This part holds one free wheel under the tray of a pool-floor robot; two of the four must be settable by hand 15° each way about a vertical axis, the other two stay locked. Measured from the tray's flat underside, the wheel's axis lies 28 mm down; the wheel is 45 mm across with a hub 20.6 mm long, on a 7.4 mm axle with a 6 mm neck at its far end and 29.7 mm between head and barbs. Above, the tray has a socket 8.15 mm across, and on its boss, 6.25 mm up, lies an O-ring of 2 mm cord that a washer must squeeze to 1.55 mm. Pegs 5 mm across and 2.5 mm long hang from the tray 16 mm from the socket's axis: one in the middle, or two at ±15°. The bay round it has a radius of 27 mm. One wheel may take 70 N, 7.75 mm off centre toward the axle's head, in chlorinated water. We need 200,000 a year.

Locked and settable carriers can be one moulding if the pegs make the difference. An arc slot, 5.25 mm wide and 15° each way, lets a single peg travel and is filled at both ends by two.

Acetal suits the snap-in axle and hardly swells in water, though its life in chlorine is to be tested; injection moulding suits 200,000. A round plate, 47 mm across and 3 mm thick, bears flat on the tray, so the wheel's load passes in compression. Its stem rises 7.8 mm, which sets the O-ring's 1.55 mm, and is cored for a 3.5 mm thread-forming screw.

Two cheeks, 21.3 mm apart at the axle, leave the hub 0.35 mm each side. The cheek by the axle's head takes some 56 N: over 7.4 x 4.1 mm that is 1.9 MPa. Its hole is 7.5 mm and the far one 6.1 mm, so one side pin cores both in line. The cheeks end 11 mm below the axle, rounded, clear of the floor.

The part in CadQuery (millimetres):

```python
"""Wheel carrier, as it stands in the robot: z = 0 is the pool's floor, and the tray's flat underside is at z = 50.5."""

import math
import cadquery as cq

DRAFT, LEAST_DRAFT = 1, 0.55
PILOT_BIG = 2.9
FLANGE_Z = 50.5
WHEEL_R = 22.5
AXLE_D = 7.4
AXLE_NECK_D = 6
CHEEK_IN, CHEEK_OUT, CHEEK_W, CHEEK_DROP = 10.6, 14.8, 26, 11
CARRIER_R, CARRIER_T, STEM_D, STEM_TOP = 23.5, 3, 8, 58.3
SKEW, SKEW_PEG_R, SKEW_PEG_D = 15, 16, 5  # front and rear carrier are set by hand so far each way, for a curved run


def lean(height, draft=DRAFT):
    return abs(height) * math.tan(math.radians(draft))


def turned(*points):
    """An outline of r, z revolved about Z."""
    return cq.Workplane("XZ").polyline(points).close().revolve(360, (0, 0, 0), (0, 1, 0))


def pilot(d, mouth, end):
    """A cored hole for a thread-forming screw, d across at its mouth."""
    return turned((0, mouth), (d / 2, mouth), (d / 2 - lean(end - mouth, LEAST_DRAFT), end), (0, end))


def axle_holes(outer):
    big, small = AXLE_D / 2 + 0.05, AXLE_NECK_D / 2 + 0.05
    axle = cq.Workplane("XZ", origin=(0, 0, WHEEL_R))
    return axle.circle(big).extrude(outer).union(axle.circle(small).extrude(-outer))


def skew_slot(width):
    """An arc-shaped slot through the plate, for the peg that sets the skew."""
    inner, outer = SKEW_PEG_R - width / 2, SKEW_PEG_R + width / 2
    c, s = math.cos(math.radians(SKEW)), math.sin(math.radians(SKEW))
    return (
        cq.Workplane("XY", origin=(0, 0, plate))
        .moveTo(inner * c, -inner * s)
        .threePointArc((inner, 0), (inner * c, inner * s))
        .tangentArcPoint((outer * c, outer * s), relative=False)
        .threePointArc((outer, 0), (outer * c, -outer * s))
        .tangentArcPoint((inner * c, -inner * s), relative=False)
        .close()
        .extrude(CARRIER_T)
    )


plate = FLANGE_Z - CARRIER_T
top, bottom = plate + 1, WHEEL_R - CHEEK_DROP
half_top = (CHEEK_W - 1) / 2
half_bottom = half_top - lean(top - bottom)
side = (
    cq.Workplane("XZ")
    .polyline([(-half_bottom, bottom), (half_bottom, bottom), (half_top, top), (-half_top, top)])
    .close()
    .extrude(20, both=True)
    .edges("|Y")
    .edges("<Z")
    .fillet(CHEEK_DROP)
)

tip = bottom - 1
narrowing = lean(top - tip, LEAST_DRAFT)
cheek = (
    cq.Workplane("YZ")
    .polyline([
        (CHEEK_IN - 0.2, top),
        (CHEEK_OUT + 0.2, top),
        (CHEEK_OUT + 0.2 - narrowing, tip),
        (CHEEK_IN - 0.2 + narrowing, tip),
    ])
    .close()
    .extrude(20, both=True)
    .intersect(side)
)

stem_r = (STEM_D - 0.1) / 2
carrier = (
    turned(
        (0, plate),
        (CARRIER_R, plate),
        (CARRIER_R, FLANGE_Z),
        (stem_r + lean(STEM_TOP - FLANGE_Z, LEAST_DRAFT), FLANGE_Z),
        (stem_r, STEM_TOP),
        (0, STEM_TOP),
    )
    .faces(">Z")
    .edges()
    .chamfer(0.4)
    .union(cheek)
    .union(cheek.mirror("XZ"))
    .cut(pilot(PILOT_BIG, STEM_TOP, plate + 1.3))
    .cut(skew_slot(SKEW_PEG_D + 0.25))
    .cut(axle_holes(CHEEK_OUT + 2))
)

result = carrier
```
